Inside a wall battery, the management board and the main fuse need a common carrier that is fitted out on the bench and then mounted on the case's back wall. From the carrier's centre, the wall offers four M5 studs, 12 long, at ±170 across and ±82 up.

The board has M3 holes at −173, −33, 18 and 117 across, in rows at ±58. The fuse stands on two insulating posts 40 across at 157, at heights −43.5 and 17.5. Each post is held by an M8 bolt from behind, whose head and washers take 8.9. Everything carried weighs under 1 kg and must survive a 23.5 g shock. The carrier must be earthed through its mounting. It is used indoors, and 3,000 a year are needed.

The M8 heads behind the fuse posts decide the shape: the face must stand clear of the wall. A hat section does this in one piece, with 12 free behind its face, so the heads keep 3. Its face is 372 x 142, which takes both rows of board holes and the posts, and a 20 mm foot above and below reaches the studs.

With the plate's own weight, the shock puts under 400 N on four studs, so 1.5 mm sheet is ample. Two windows of 126 x 100 behind the board save 0.3 kg.

The sheet is galvanised and left unpainted. The zinc protects it indoors, and the bare feet earth it through the stud nuts without masking. The stud holes are 6.6, so the plate drops onto all four studs even if the wall is slightly out. The board holes are 4.2 for pressed-in standoffs, and the post holes 9. It is laser-cut and folded, as one piece a box would not repay a die.

The model, in build123d:

```python
"""Electronics plate. A hat section; its face lies on z = 0, with y upright in the case.
y = 0 is the plate's centre, but x = 0 is the middle of the case, 17 to the right of the plate's centre."""

import math
from build123d import *

SHEET = 1.5
M3, M4, M5, M6, M8 = 3, 4, 5, 6, 8
CLEAR = {M3: 3.4, M4: 4.5, M5: 5.5, M6: 6.6, M8: 9}  # clearance holes
STANDOFF_D = 4.2
LIGHTENING_R = 8
MOUNT_X, MOUNT_Z, MOUNT_W, MOUNT_H, MOUNT_RISE, MOUNT_FOOT = -17, 603, 372, 142, 13.5, 20
MOUNT_STUDS = [(MOUNT_X + x, MOUNT_Z + side * (MOUNT_H / 2 + 11)) for x in (-170, 170) for side in (-1, 1)]
MOUNT_WINDOW, MOUNT_WINDOW_X = (126, 100), (-122, 28)
BMS_V = (-50, 76)
BMS_X = -45
BMS_Z = 590
BMS_HOLES = [(u, v) for u in (-145, -5, 46, 145) for v in (BMS_V[0] + 5, BMS_V[1] - 5)]
FUSE_X = 140
FUSE_PITCH = 61
POST_Z = (BMS_Z - FUSE_PITCH / 2, BMS_Z + FUSE_PITCH / 2)


def folded(plane, t, *path, skin=0):
    """The sketch of a folded sheet: the metal lies to the left of the path, and bends have t as inner radius. skin thickens it on both faces."""
    points = [Vector(p) for p in path]
    ways = [(b - a).normalized() for a, b in zip(points, points[1:])]
    lefts = [Vector(-w.Y, w.X) for w in ways]
    with BuildSketch(plane) as section:
        with BuildLine():
            for k in (0, -1):
                Line(points[k] - lefts[k] * skin, points[k] + lefts[k] * (t + skin))
            for face in (-skin, t + skin):
                last = points[0] + lefts[0] * face
                for corner, a, b, na, nb in zip(points[1:], ways, ways[1:], lefts, lefts[1:]):
                    turn = math.atan2(a.cross(b).Z, a.dot(b))
                    radius = 2 * t if turn > 0 else -t
                    centre = corner - a * radius * math.tan(turn / 2) + na * radius
                    bend = ThreePointArc(*[centre - n * (radius - face) for n in (na, (na + nb).normalized(), nb)])
                    if (bend @ 0 - last).length > 1e-6:
                        Line(last, bend @ 0)
                    last = bend @ 1
                Line(last, points[-1] + lefts[-1] * face)
        make_face()
    return section.sketch


v, foot = MOUNT_H / 2, SHEET - MOUNT_RISE
path = [(v + MOUNT_FOOT, foot), (v, foot), (v, 0), (-v, 0), (-v, foot), (-v - MOUNT_FOOT, foot)]
with BuildPart() as plate:
    extrude(folded(Plane.YZ.offset(MOUNT_X), SHEET, *path), MOUNT_W / 2, both=True)
    with BuildSketch():
        with Locations(*[(x, z - MOUNT_Z) for x, z in MOUNT_STUDS]):
            Circle(CLEAR[M6] / 2)
        with Locations((BMS_X, BMS_Z - MOUNT_Z)), Locations(*BMS_HOLES):
            Circle(STANDOFF_D / 2)
        with Locations(*[(FUSE_X, z - MOUNT_Z) for z in POST_Z]):
            Circle(CLEAR[M8] / 2)
        with Locations(*[(x, 0) for x in MOUNT_WINDOW_X]):
            RectangleRounded(*MOUNT_WINDOW, LIGHTENING_R)
    extrude(amount=-MOUNT_RISE, mode=Mode.SUBTRACT)

result = plate.part
```
